We fill a fuse link with sand through one of its contacts, and then this part shuts the hole for good. It carries no current, but must keep sand and a short burst of pressure in.

Measure from the ledge inside the contact. The ledge runs from 42 to 43.2 mm diameter, and the bore above it is 43.2 mm. The contact ends 4.5 mm above the ledge, and nothing may stand beyond that. Once your part is in, the contact's rim is rolled down on it. The rim's underside is then a cone at 50° to the axis, touching from 42 mm diameter at 2.7 mm height to 39.4 mm at 3.8 mm. Sealant is run in round the inside of the rim afterwards. Sand fills the space below. The contact runs at up to 80 °C. 20,000 a year.

A cup of 1 mm sheet does this with one drawn piece. I take brass, which draws well and yields later than the soft copper rolled onto it, and tin it.

The skirt is 43 mm outside, 0.1 mm clear of the bore all round, and stands on the ledge over a ring 0.5 mm wide. Above it the shoulder slopes at the rim's own 50°, so rolling clamps the lid metal on metal and pushes the skirt straight down. The sealant then bears no load.

The crown comes level with the contact's end, and from there the middle is dished 1.5 mm inward. The dish stiffens the sheet against pressure and keeps it inside the height limit. Between the crown and the rim's edge a small groove stays open for the sealant. All steps are shallow with rounded corners, so two draws are enough.

CAD program (FreeCAD, mm):

```python
"""End lid. Dished lid that shuts the contact through which the sand is filled. z = 0 lies 28.5 mm below the ledge, and z points out of the contact."""

import FreeCAD as App
import Part
from FreeCAD import Vector
from math import copysign, cos, radians, sin, tan

contact_d = 45
contact_l = 33
mouth_d, rim_angle = 40.6, 50  # the rim, rolled down on the lid's shoulder
rim_t = 0.9
ledge_z = 28.5
lid_r = 0.8
dish_d = 32
dish_h = 1.5
dish_r = 70
lid_t, lid_d = 1, contact_d - 2 * rim_t - 0.2
crown_d = mouth_d - 2 * rim_t / cos(radians(rim_angle))
shoulder_z = contact_l - (lid_d - crown_d) / 2 / tan(radians(rim_angle))
lid_wall = [(dish_d / 2, contact_l, 2 * lid_t), (crown_d / 2, contact_l, lid_r + lid_t), (lid_d / 2, shoulder_z, lid_r + lid_t), (lid_d / 2, ledge_z)]
end_lid_line = [(0, contact_l - dish_h), (dish_d / 4, contact_l - dish_h, dish_r), *lid_wall]
line = end_lid_line
thickness = lid_t


def fillet_polyline(points, radii):
    """Edges of an open polyline with its inner corners rounded."""
    edges, start = [], points[0]
    for a, p, b, r in zip(points, points[1:], points[2:], radii):
        u, v = (a - p).normalize(), (b - p).normalize()
        half = u.getAngle(v) / 2
        first, last = p + u * (r / tan(half)), p + v * (r / tan(half))
        middle = p + (u + v).normalize() * (r / sin(half) - r)
        edges.append(Part.LineSegment(start, first).toShape())
        edges.append(Part.Arc(first, middle, last).toShape())
        start = last
    edges.append(Part.LineSegment(start, points[-1]).toShape())
    return edges


normal = Vector(0, -1, 0)
face, radii = [Vector(p[0], 0, p[1]) for p in line], [p[2] for p in line[1:-1]]
right = [(b - a).normalize().cross(normal) for a, b in zip(face, face[1:])]
other = [p + (m + n) * (thickness / (1 + m.dot(n))) for p, m, n in zip(face, right[:1] + right, right + right[-1:])]
other_radii = [r + copysign(thickness, m.cross(n).dot(normal)) for r, m, n in zip(radii, right, right[1:])]

edges = fillet_polyline(face, radii)
edges.append(Part.LineSegment(face[-1], other[-1]).toShape())
edges += fillet_polyline(other[::-1], other_radii[::-1])
edges.append(Part.LineSegment(other[0], face[0]).toShape())
profile = Part.Face(Part.Wire(edges))
shell = profile.revolve(Vector(0, 0, 0), Vector(0, 0, 1), 360)

result = shell
Part.show(result)
```
